Last gear of a steering servo: it turns the steering arm and the position sensor. Heights are from the wheel's underside, in mm.

- Driven at 3.2:1 by a 10-tooth pinion, module 0.5, 25°, shifted out 0.25 module, 10.5 away, height 0 to 5.7.
- Runs outside a bush of 10 diameter (height 0 to 2.5) and inside one of 6 bore (8.85 to 11.35).
- An O-ring, closed to 5.6 bore, seals at 11.35 to 12.3 and is passed over the tip in assembly.
- Arm: 25-tooth spline of 5.9, socket 3 deep, tip at 16.85; central 2.6 tapping screw, 6 deep.
- Sensor shaft: 2 diameter, 1.4 across flats, up to 7.65; no play.
- Fixed stops at 75° either side of the pinion's direction, from radius 5.3 outward, height 5.3 to 8.85; travel 180°.
- Another wheel passes 3.2 from the axis at 5.7 to 8.5.
- 0.44 N·m, with 22 N sideways at the arm.
- 100,000 a year.

One piece joins wheel, stop, shaft and spline, so no joint can slip or add play. It is moulded in glass-filled nylon. At 0.44 N·m the spline's 5.35 mm root, less the 2.2 mm screw hole, sees about 15 MPa in shear.

The wheel has 32 teeth, 5.2 mm wide, and is hollow below to run on the lower bush. The shaft is 5.92 mm in the upper bush, which leaves 0.08 mm for the nylon to swell. A 30° lug of radius 7 mm meets the stops after 90° each way.

The O-ring sets the shape of the spline. The tip starts at 5.5 mm, under the ring's 5.6 mm, and widens on a rounded 20° cone. The grooves run out on another cone, so the ring never meets a square edge.

Four ribs in the sensor's slot stand 1.3 mm apart against its 1.4 mm flats and grip them. The gate stubs lie in wells under the wheel.

The part in FreeCAD (millimetres):

```python
"""Output gear. Wheel, stop lug, shaft and spline in one; z = 0 is the wheel's underside."""

import FreeCAD as App
import Part
from FreeCAD import Vector
from math import acos, atan2, cos, degrees, pi, radians, sin, tan

CORE_DRAFT = 0.6  # of the screw hole
CORE_LEAN = tan(radians(CORE_DRAFT))
WALL = 1.2
LEAD_IN = 0.3
DECK = 20.2
UNDER_DECK = DECK - WALL
BOSS_TOP = 37.2
USUAL, STOUT = (20, 1.25, 0.65), (25, 1.2, 0.75)
SHIFT, ROOT_R = 0.25, 0.38  # in modules: pinions are shifted out and wheels in
BACKLASH = 0.13  # of each mesh, in modules; it leaves the nylon teeth room to swell
STAGES = [(10, 53, 0.3, 1.2, USUAL), (12, 48, 0.3, 1.6, USUAL), (10, 35, 0.4, 2.8, STOUT), (10, 32, 0.5, 5.2, STOUT)]
FACES = [stage[3] for stage in STAGES]
TIP_ROOM = 0.35
FACE_GAP, END_PLAY = 0.5, 0.1
GEAR_1_Z = DECK + TIP_ROOM
GEAR_2_Z = GEAR_1_Z + FACES[0] + FACE_GAP
OUTPUT_Z = GEAR_2_Z + FACES[1] + FACE_GAP
TRAIN_TOP = OUTPUT_Z + FACES[3] + FACE_GAP + FACES[2]
BUSH_PLAY = 0.04
JOURNAL_PLAY = 0.08  # of the nylon shaft, which swells inside the upper bush
GATE_WELL_D = 1.6
GATE_WELL_DEEP = 0.3
OUTPUT_GATE_R = 6.3
SPLINE_TEETH, SPLINE_D, SPLINE_ROOT_D, SPLINE_LAND, SPLINE_TIP = 25, 5.9, 5.35, 0.14, 41.2
RAMP_ANGLE, RAMP_DEEP, RAMP_KNEE_R, RAMP_EDGE_R = 20, 0.2, 0.5, 0.1  # rounded lead-ins for the O-ring (ISO 3601-2) at the spline's tip and foot
HORN_HOLE_D = 2.2
HORN_HOLE_DEEP = 7
LUG_R = 7
LUG_ANGLE = 30
LUG_DRAFT = 1  # of the lug, and of the shaft below its journal
SLOT_ROOM, GRIP_RIB_D, GRIP_RIB_L, GRIP_RIB_PITCH, GRIP_RIB_PRESS = 0.2, 0.4, 4.4, 1, 0.1  # slot for the potentiometer's flats
BUSH_BORE_D, BUSH_D, BUSH_L, BUSH_EDGE = 6, 10, 2.5, 0.15
BUSH_Z = TRAIN_TOP + TIP_ROOM
SHAFT_D = BUSH_BORE_D - JOURNAL_PLAY
GLAND_Z = BUSH_Z + BUSH_L
POT_SHAFT_D = 2
POT_FLATS = 1.4
POT_SHAFT_TOP = UNDER_DECK + 13
ORIGIN, UP = Vector(0, 0, 0), Vector(0, 0, 1)


def arc(centre, start, end):
    """The shorter arc about a centre."""
    middle = centre + ((start + end) * 0.5 - centre).normalize() * (start - centre).Length
    return Part.Arc(start, middle, end).toShape()


def turned(points, rounds=()):
    """A body of revolution about the Z axis, from (radius, height) points; rounds are (point, radius of its fillet)."""
    corners = [Vector(r, 0, z) for r, z in points]
    radii = dict(rounds)
    path = []  # where the outline reaches each corner, its fillet, and where the outline goes on
    for k, corner in enumerate(corners):
        radius = radii.get(points[k], 0)
        if radius:
            back = (corners[k - 1] - corner).normalize()
            onward = (corners[(k + 1) % len(corners)] - corner).normalize()
            half = back.getAngle(onward) / 2
            start = corner + back * (radius / tan(half))
            end = corner + onward * (radius / tan(half))
            centre = corner + (back + onward).normalize() * (radius / sin(half))
            path.append((start, [arc(centre, start, end)], end))
        else:
            path.append((corner, [], corner))
    edges = []
    for k, (_, fillet, end) in enumerate(path):
        edges += fillet
        edges.append(Part.LineSegment(end, path[(k + 1) % len(path)][0]).toShape())
    return Part.Face(Part.Wire(edges)).revolve(ORIGIN, UP, 360)


def bore(d, mouth, end, lead_in=LEAD_IN, drafted=False):
    """The room of a hole from its chamfered mouth to its end; a drafted one is d across halfway down."""
    inward = lead_in if end > mouth else -lead_in
    flare = abs(end - mouth) * CORE_LEAN / 2 if drafted else 0
    return turned([(0, mouth), (d / 2 + flare + lead_in, mouth), (d / 2 + flare, mouth + inward), (d / 2 - flare, end), (0, end)])


def gate_wells(radius, face, inward):
    """Three dimples in a gear's face, one for each pin gate."""
    floor = face + inward * GATE_WELL_DEEP
    profile = [(0, face), (GATE_WELL_D / 2, face), (GATE_WELL_D / 2 - GATE_WELL_DEEP / 2, floor), (0, floor)]
    return [turned(profile).translated(polar(radius, 120 * k)) for k in range(3)]


def polar(radius, angle, z=0):
    return Vector(radius * cos(radians(angle)), radius * sin(radians(angle)), z)


def spline(foot, tip):
    """Straight serrations, with a land on each tooth and in each root. The grooves follow the lead-in, so the end face keeps its teeth."""
    r, ramp = SPLINE_D / 2, Vector(-RAMP_DEEP, 0, RAMP_DEEP / tan(radians(RAMP_ANGLE)))
    z = tip - ramp.z
    knee, edge = (r, z), (r - RAMP_DEEP, tip)
    pitch, half = 360 / SPLINE_TEETH, degrees(SPLINE_LAND / SPLINE_D)
    root, crest = polar(SPLINE_ROOT_D / 2, half), polar(r, pitch / 2 - half)
    mouth = crest + (crest - root) * 0.5
    corners = [Vector(root.x, -root.y, z), Vector(mouth.x, -mouth.y, z), Vector(mouth.x, mouth.y, z), Vector(root.x, root.y, z)]
    vee = Part.Face(Part.makePolygon(corners + corners[:1]))
    groove = vee.extrude(Vector(0, 0, foot - z)).fuse(vee.extrude(ramp))
    body = turned([(0, foot), (r, foot), knee, edge, (0, tip)], rounds=[(knee, RAMP_KNEE_R), (edge, RAMP_EDGE_R)])
    body = body.cut([groove.rotated(ORIGIN, UP, pitch * k) for k in range(SPLINE_TEETH)])
    return body.rotated(ORIGIN, UP, pitch / 2)


def toothed(teeth, module, pressure_angle, shift, addendum):
    """The outline of an involute spur gear with rounded roots, and a tooth on +X."""
    angle, pitch = radians(pressure_angle), module * teeth / 2
    base, tip, root = pitch * cos(angle), pitch + module * addendum, pitch - module * (1.25 - shift)

    def flank(radius):
        roll = acos(min(base / radius, 1))
        half = (pi / 2 + 2 * shift * tan(angle) - BACKLASH / 2) / teeth + tan(angle) - angle - tan(roll) + roll
        return polar(radius, degrees(half))

    start = root - module / 20
    knee = start + (tip - start) / 3
    lower = Part.Circle(flank(start), flank(0.6 * start + 0.4 * knee), flank(knee))
    upper = Part.Arc(flank(knee), flank(0.6 * knee + 0.4 * tip), flank(tip))

    # The root's fillet touches the root circle and the lower arc of the flank
    fillet_r = module * ROOT_R
    hub, reach = lower.Center, root + fillet_r
    swing = acos((reach**2 + hub.Length**2 - (lower.Radius + fillet_r)**2) / (2 * reach * hub.Length))
    fillet_angle = degrees(atan2(hub.y, hub.x) + swing)
    centre, foot = polar(reach, fillet_angle), polar(root, fillet_angle)
    touch = hub + (centre - hub).normalize() * lower.Radius

    side = [arc(centre, foot, touch), arc(hub, touch, flank(knee)), upper.toShape()]
    tooth = [edge.mirror(ORIGIN, Vector(0, 1, 0)) for edge in side]
    end = flank(tip)
    tooth.append(Part.Arc(Vector(end.x, -end.y, 0), Vector(tip, 0, 0), end).toShape())
    tooth += reversed(side)
    tooth.append(arc(ORIGIN, foot, polar(root, 360 / teeth - fillet_angle)))
    edges = [edge.rotated(ORIGIN, UP, 360 / teeth * k) for k in range(teeth) for edge in tooth]
    return Part.Face(Part.Wire(edges))


def wheel_of(stage):
    """A tooth faces +X, the pinion's direction."""
    _, teeth, module, _, (angle, _, addendum) = STAGES[stage]
    return toothed(teeth, module, angle, -SHIFT, addendum)


def flatted(d, flats, z, height):
    round_bar = Part.makeCylinder(d / 2, height, Vector(0, 0, z))
    return round_bar.common(Part.makeBox(flats, 2 * d, height, Vector(-flats / 2, -d, z)))


face, foot, tip = FACES[3], BOSS_TOP + 0.1 - OUTPUT_Z, SPLINE_TIP - OUTPUT_Z
wheel = wheel_of(3).extrude(Vector(0, 0, face))
r, journal, land = SHAFT_D / 2, BUSH_Z + BUSH_EDGE - OUTPUT_Z, GLAND_Z - OUTPUT_Z
collar, sunk = (SPLINE_D / 2 + 0.005, foot), SPLINE_ROOT_D / 2 - RAMP_DEEP
run_out = foot + (collar[0] - sunk) / tan(radians(RAMP_ANGLE))  # the grooves end on a cone, which lifts the O-ring onto the shaft
shaft = turned([(0, face), (r + (journal - face) * tan(radians(LUG_DRAFT)), face), (r, journal), (r, land), collar, (sunk, run_out), (0, run_out)],
               rounds=[(collar, RAMP_KNEE_R)])
gear = wheel.fuse(shaft).fuse(spline(BOSS_TOP - OUTPUT_Z, tip))
gear = gear.cut(bore(HORN_HOLE_D, tip, tip - HORN_HOLE_DEEP, lead_in=0.1, drafted=True))

# The stop lug, which also lies under the upper bush and keeps it in its seat
lug_height = BUSH_Z - 2 * END_PLAY - OUTPUT_Z - face
lean = lug_height * tan(radians(LUG_DRAFT))
apex = Vector(0, 0, face)
wedge = Part.Face(Part.makePolygon([apex, *[polar(2 * LUG_R, 180 + side * LUG_ANGLE / 2, face) for side in (-1, 1)], apex]))
wedge = wedge.extrude(Vector(-lean / sin(radians(LUG_ANGLE / 2)), 0, lug_height))  # this slant drafts both flanks alike
gear = gear.fuse(wedge.common(Part.makeCone(LUG_R, LUG_R - lean, lug_height, apex)))

# The bore that runs on the lower bush, whose face takes a push on the spline
socket, slot_end = BUSH_L + END_PLAY, POT_SHAFT_TOP - OUTPUT_Z
gear = gear.cut(bore(BUSH_D + BUSH_PLAY, 0, socket))
gear = gear.cut(gate_wells(OUTPUT_GATE_R, 0, 1))

# A slot whose four ribs grip the potentiometer's flats without play, and whose end stops the shaft
gear = gear.cut(flatted(POT_SHAFT_D + SLOT_ROOM, POT_FLATS + SLOT_ROOM, socket, slot_end - socket))
rib_x = (POT_FLATS - GRIP_RIB_PRESS + GRIP_RIB_D) / 2
ribs = [Part.makeCylinder(GRIP_RIB_D / 2, GRIP_RIB_L, Vector(rib_x, side * GRIP_RIB_PITCH / 2, slot_end - GRIP_RIB_L)) for side in (-1, 1)]
ribs += [rib.rotated(ORIGIN, UP, 180) for rib in ribs]
gear = gear.fuse(ribs).removeSplitter()

result = gear
Part.show(result)
```
